At the front of a small vehicle's hull, something has to hold the two side walls apart and back up the bumper. 12 are needed a year.

Datum: y from the hull's middle, z up from the ground, depth back from the hull's front face, in mm.
- Side walls at y ±194, each with four M6 screws: z 316 and 360, depth 12 and 34.
- Bumper on the front face: two M6 screws at y ±151, z 336. Its back is hollow within y ±136 and z 310 to 362.
- A cover strip lies on top at z 374: M4 screws at y 0, ±70, ±140, depth 23.
- The sloping nose sheet begins below z 305.
- The load bay's floor begins at depth 59, and the bay should stay as long as possible.
- Push on the bumper: 1.2 kN, the loaded vehicle at 1 g.
- Rain and mud.

It is a beam 388 long, pushed from the front, with screws on four faces. I mill a channel from solid 6061, open to the rear so that one deep pocket does most of the work. It is 69 high and 43 deep, just enough to hold both rows of side screws and leave the bay its length.

The ends stay 18 thick for M6 threads 12 deep. The top wall is 7 for the strip's M4 threads and the bottom 4. The front is 8 where the bumper's screws go in. Between y ±138 it drops to 4, since the bumper is hollow there.

Even with the whole 1.2 kN at mid-span, the moment is 1,200 x 388 / 4 = 116 N m. On a section modulus of about 4,700 mm³ that is 25 MPa.

CAD program (FreeCAD, mm):

```python
"""Cross member. A channel that is open to the rear; x runs across the hull, z = 0 is its front."""

import FreeCAD as App
import Part
from FreeCAD import Vector

PITCH = {3: 0.5, 4: 0.7, 5: 0.8, 6: 1, 8: 1.25}
TAP_DRILL = {3: 2.5, 4: 3.3, 5: 4.2, 6: 5, 8: 6.8}
HULL_IN = 194
NOSE_X = -505
CHIN_Z = 305
NOSE_Z = 374
BEAM_D, BEAM_WALLS, BEAM_END = 43, (8, 7, 4), 18  # nose cross member: depth; front, top and bottom wall
BEAM_WEB = (138, 4)  # between the bumper's screws the front wall is thinner: half the span, and what is left
BEAM_X = (-493, -471)
BEAM_Z = (316, 360)
BEAM_SCREWS = [(x, z) for x in BEAM_X for z in BEAM_Z]
STRIP_X = -482
STRIP_SCREWS = (-140, -70, 0, 70, 140)
BUMPER_H = 76
BUMPER_SCREW = 151
BUMPER_Z = NOSE_Z - BUMPER_H / 2
X, Y, Z = Vector(1, 0, 0), Vector(0, 1, 0), Vector(0, 0, 1)


def drilled(mouths, out, d, depth):
    """Plain holes; out points from the mouth into the open."""
    return [Part.makeCylinder(d / 2, depth, Vector(*p), out * -1) for p in mouths]


def tapped(mouths, out, m, depth, blind=True):
    holes = drilled(mouths, out, m, depth)
    if blind:
        holes += drilled(mouths, out, TAP_DRILL[m], depth + 2 * PITCH[m])
    return holes


def pocket(xs, ys, radius, z, depth):
    """A box with rounded upright edges, from the face at z downward."""
    box = Part.makeBox(xs[1] - xs[0], ys[1] - ys[0], depth, Vector(xs[0], ys[0], z - depth))
    return box.makeFillet(radius, [e for e in box.Edges if e.BoundBox.ZLength > depth / 2])


front, top, bottom = BEAM_WALLS
beam = Part.makeBox(2 * HULL_IN, NOSE_Z - CHIN_Z, BEAM_D, Vector(-HULL_IN, CHIN_Z, 0))
inside = (CHIN_Z + bottom, NOSE_Z - top)
beam = beam.cut(pocket((BEAM_END - HULL_IN, HULL_IN - BEAM_END), inside, 9, BEAM_D, BEAM_D - front))
beam = beam.cut(pocket((-BEAM_WEB[0], BEAM_WEB[0]), inside, 9, front, front - BEAM_WEB[1]))

holes = []
for way in (-1, 1):
    holes += tapped([(way * HULL_IN, z, x - NOSE_X) for x, z in BEAM_SCREWS], X * way, 6, 12)
holes += tapped([(way * BUMPER_SCREW, BUMPER_Z, 0) for way in (-1, 1)], Z * -1, 6, front, blind=False)
holes += tapped([(y, NOSE_Z, STRIP_X - NOSE_X) for y in STRIP_SCREWS], Y, 4, top, blind=False)
for hole in holes:
    beam = beam.cut(hole)

result = beam.removeSplitter()
Part.show(result)
```
